- Two of these carry a light accessory on one leg of a drone. The accessory hangs on an 8 mm bar that lies level across both, and brings its own strap.
- Each fixes to a plain 16 mm leg tube that may not be drilled. The two tubes are parallel, 110 mm apart.
- The bar runs square to the tube, its axis 19 mm outward from the tube's axis.
- Free length on the tube: 92 mm between two other fittings.
- A sliding tube of 16 mm runs beside it, 25 mm away between axes.
- Accessory: up to 0.3 kg. Vibration in flight, rain.
- 600 a year.

With no hole allowed in the tube, the cradle has to hold by friction and be movable along the leg. It is a slit ring milled from 6061, 20 mm high, with a fork on the outer side.

The ring has a 16 mm bore and a 2.5 mm wall. That keeps it within 10.5 mm of the tube's axis, clear of the sliding tube. A 3 mm slit on the inner side and one M3 screw, 13 mm from the axis, draw it shut.

The fork's slot is 8.2 mm wide with a round end, centred 19 mm out, for the bar to drop in from outside and seat there. A slot of 8 mm would have no play on the 8 mm bar, which could jam at the mouth. Each jaw is 5.9 mm thick and reaches 7 mm past the bar's axis. Hollow corners have a 3.2 mm radius for the cutter.

The part in build123d (millimetres):

```python
"""Accessory cradle."""

import math
from build123d import *

M3_CLEAR = 3.4
SLIT_W = 3
LEG_D = 16
CROSS_R = 11
CRADLE_H = 20
CRADLE_W = 12
CRADLE_END = 26
CRADLE_GAP = 8.2  # the bar of 8 drops in with 0.2 of play
CRADLE_SEAT = 19
CRADLE_EAR = -17
CRADLE_SCREW = -13
LOW = (Align.CENTER, Align.CENTER, Align.MIN)
CUT = Mode.SUBTRACT


def polar(r, angle):
    return r * math.cos(math.radians(angle)), r * math.sin(math.radians(angle))


def blended(sketch, radius):
    """The sketch with a cutter's radius in each hollow corner of its rim."""
    face = sketch.faces()[0]
    hollow = [v for v in face.outer_wire().vertices() if sum(face.is_inside(Vector(v) + Vector(*polar(0.05, a))) for a in range(7, 360, 20)) > 10]
    return face.fillet_2d(radius, hollow)


def rounds(d, z0, z1, spots=((0, 0),), mode=Mode.ADD, plane=Plane.XY):
    """Bosses, or with mode CUT holes, square to a plane."""
    with Locations(*[plane.location * Pos(x, y, z0) for x, y in spots]):
        Cylinder(d / 2, z1 - z0, align=LOW, mode=mode)


ALONG_Y = Plane(origin=(0, 0, 0), x_dir=(0, 0, 1), z_dir=(0, 1, 0))  # u is z, v is x

with BuildPart() as cradle:
    with BuildSketch() as plan:
        Circle(CROSS_R - 0.5)
        with Locations(((CRADLE_END + CRADLE_EAR) / 2, 0)):
            RectangleRounded(CRADLE_END - CRADLE_EAR, CRADLE_W, 1.5)
        add(blended(plan.sketch, 3.2), mode=Mode.REPLACE)
        Circle(LEG_D / 2, mode=CUT)
        Rectangle(-CRADLE_EAR, SLIT_W, align=(Align.MAX, Align.CENTER), mode=CUT)
    extrude(amount=CRADLE_H)
    with BuildSketch(Plane.XZ):
        with Locations((CRADLE_END, CRADLE_H / 2)):
            SlotCenterToCenter(2 * (CRADLE_END - CRADLE_SEAT), CRADLE_GAP)
    extrude(amount=CRADLE_W, both=True, mode=CUT)
    screw = [(CRADLE_H / 2, CRADLE_SCREW)]
    rounds(M3_CLEAR, 0, CROSS_R, screw, CUT, ALONG_Y)
    rounds(3, -CROSS_R, 0, screw, CUT, ALONG_Y)
    rounds(6, CRADLE_W / 2 - 0.5, CROSS_R, screw, CUT, ALONG_Y)

result = cradle.part
```
